We need a guard round the part of a delivery robot's drive wheel that hangs below the chassis. It keeps shoes and chair legs off the tyre. Measure x from the robot's middle, y from the wheel's axle, z from the floor.

- Chassis underside: z = 110, with M5 threads at x = 108 and 152, y = ±104.
- Wheel: 160 mm diameter, axle at z = 80, outermost face at x = 164. It moves 10 mm up and 12.6 mm down.
- The wheel's arm comes in from the inner side, and the motor is fitted from below; leave both open.
- A brake lever passes behind the wheel at x up to 92; its grip reaches x = 140 behind y = 95, below z = 100.
- Bodywork ends at x = 180; castors sweep as near as y = ±143.
- Stay 30 mm off the floor.

Expect a 50 N push on the outer side, and wet floors. One shape must serve left and right. 600 a year.

The guard needs only three walls: one outside the wheel and one at each end. I cut it from 2 mm DC01 and fold it with four straight bends, so it needs no weld or tool. Powder coat protects it from floor water.

The outer wall's inner face is at x = 166, 2 mm from the wheel. Taken as a 184 mm beam, 73 mm deep, it bends about 0.6 mm under 50 N, so it stays clear. The ends stand 10 mm from the tyre and stop at x = 96, 4 mm short of the brake lever. The lower edge is 37 mm above the floor.

Each end turns outward at the top into a flange reaching y = ±115. Its 5.5 mm holes lie outside the walls, so a driver reaches the screws straight from below. Fit the guard before the motor: afterwards the brake lever's grip can stand under the inner rear screw. The shape is symmetric front to rear, so the same piece turned half round fits the other side.

The part in CadQuery (millimetres):

```python
"""Wheel housing."""

import math

import cadquery as cq

SHEET = 2
CLEAR = {3: 3.4, 4: 4.5, 5: 5.5, 6: 6.6}
BASE_Z = 110
HOUSING_L, HOUSING_Z, HOUSING_X, HOUSING_FLANGE = 184, 37, (96, 168), 23
HOUSING_SCREWS = [(x, y) for x in (108, 152) for y in (-104, 104)]


def make_wheel_housing():
    """Open below, and toward the wheel's arm. Here z counts from the guard's lower edge, 37 mm above the floor."""
    t, bend, height = SHEET, 2 * SHEET, BASE_Z - HOUSING_Z
    half, reach = HOUSING_L / 2, HOUSING_X[1] - HOUSING_X[0] - bend

    # wall and ends, bent from one sheet
    housing = (
        cq.Workplane("XY", origin=(HOUSING_X[0], 0, 0))
        .box(HOUSING_X[1] - HOUSING_X[0], HOUSING_L, height, centered=(False, True, False))
        .edges("|Z and >X")
        .fillet(bend)
        .faces("<X or >Z or <Z")
        .shell(-t)
    )

    # the ends stop where their top bends begin
    housing = housing.cut(
        cq.Workplane("XY", origin=(HOUSING_X[0], 0, height - bend))
        .box(reach, HOUSING_L + 2, bend + 1, centered=(False, True, False))
    )

    # top flanges, bent outward
    y, z = half - t + bend, height - bend  # centre of the bend
    c = math.sqrt(0.5)
    flange = (
        cq.Workplane("YZ", origin=(HOUSING_X[0], 0, 0))
        .moveTo(y - bend, z)
        .threePointArc((y - bend * c, z + bend * c), (y, height))
        .lineTo(half + HOUSING_FLANGE, height)
        .lineTo(half + HOUSING_FLANGE, height - t)
        .lineTo(y, height - t)
        .threePointArc((y - t * c, z + t * c), (y - t, z))
        .close()
        .extrude(reach - t)
    )
    housing = housing.union(flange).union(flange.mirror("XZ"))

    screws = (
        cq.Workplane("XY", origin=(0, 0, height))
        .pushPoints(HOUSING_SCREWS)
        .circle(CLEAR[5] / 2)
        .extrude(2 * t, both=True)
    )
    return housing.cut(screws)


result = make_wheel_housing()
```
